Each post of a field carrier's gantry needs a foot that bolts to a steel track housing 210 mm wide. Datum: the housing's middle u = 0, outboard positive, and the post's centre line y = 0.

- The post is a 60 mm square aluminium tube, 6061-T6, centred at u = 40 and welded on. It must be able to drain. The deck is flat and has no opening under it.
- The deck offers M8 screws at u = 90, −16 and −90, y = ±22.
- Folded corner braces are held by M5 screws at (79, ±54), (1, ±54) and (−52, ±39).
- A cabinet wall stands 82 mm from y = 0.

When a track is pushed sideways, the foot carries 350 N m about the direction of travel, either way. It stands in rain and mud. 160 a year.

The plate turns the post's bending into pull on a few screws, so its thickness matters most. It must weld to the post and keep strength beside the weld: 6061-T6 keeps about 115 MPa there.

Take the post tipping outboard about the plate's outer edge. The screw rows at u = −90 and −16 then pull with about 1.3 and 0.8 kN. At the post's inner face that bends the plate with 1,300 × 100 + 800 × 26 = 151 N m. Over the 160 mm width, 8 mm of plate sees 88 MPa. At 6 mm it would be 157 MPa, too much. The braces' help is not counted. Tipped inboard, the plate leans on the deck and relies on the brace at u = −52 to stiffen it; that case needs a load test.

The outline is 210 × 160 mm: the full housing width for leverage, and 2 mm clear of the cabinet. It is laser-cut, with 9 mm screw holes, six holes tapped M5, and an 8 mm hole under the post that vents it during welding and drains it afterwards.

Once the foot is bolted down, the deck covers the 8 mm hole, which alone would drain nothing. So a groove 8 mm wide and 3 mm deep is milled in the plate's underside along y = 0, from the hole to the outboard edge at u = 105, where the water runs out. It takes nothing from the plate at the post's inner face. At the outer face, with the post tipping outboard, the housing pushes up on the plate's edge with about 2.2 kN: 2,200 × 35 = 77 N m, or 47 MPa with the groove cut.

The part in CadQuery (millimetres):

```python
"""Foot plate. Drawn in (u, y) about the post's station."""

import cadquery as cq

HOUSING_W = 210
POST = 60
POST_U = 40
FOOT_L, FOOT_T = 160, 8
DRAIN_W, DRAIN_DEPTH = 8, 3  # groove in the underside
FOOT_BOLTS = [(u, y) for u in (90, -16, -90) for y in (-22, 22)]
BRACE_T = 2
BRACE_TOE_HOLE = 7
END_BRACE_TOE, SIDE_BRACE_TOE = (10, 38), (50, 74)
POST_IN = POST_U - POST / 2
CLEAR = {3: 3.4, 4: 4.5, 5: 5.5, 6: 6.6, 8: 9, 10: 11}  # ISO 273 medium

TOE_OFF = POST / 2 + BRACE_T + BRACE_TOE_HOLE
END_TOE_SCREWS = [(POST_U + a * TOE_OFF, b * (POST / 2 + sum(END_BRACE_TOE) / 2)) for a in (-1, 1) for b in (-1, 1)]
SIDE_TOE_SCREWS = [(POST_IN - sum(SIDE_BRACE_TOE) / 2, b * TOE_OFF) for b in (-1, 1)]
TOE_SCREWS = END_TOE_SCREWS + SIDE_TOE_SCREWS

plate = (
    cq.Workplane("XY")
    .box(HOUSING_W, FOOT_L, FOOT_T)
    .edges("|Z")
    .fillet(2)
    .faces(">Z")
    .workplane(origin=(0, 0, 0))
    .pushPoints(FOOT_BOLTS)
    .hole(CLEAR[8])
    .pushPoints(TOE_SCREWS)
    .hole(5)
    .pushPoints([(POST_U, 0)])
    .hole(8)  # vents and drains the post
)

# the deck covers the hole, so a groove leads the water out past the outboard edge
groove = cq.Workplane("XY", origin=(POST_U, 0, -FOOT_T / 2)).box(
    HOUSING_W / 2, DRAIN_W, 2 * DRAIN_DEPTH, centered=(False, True, True)
)

result = plate.cut(groove)
```
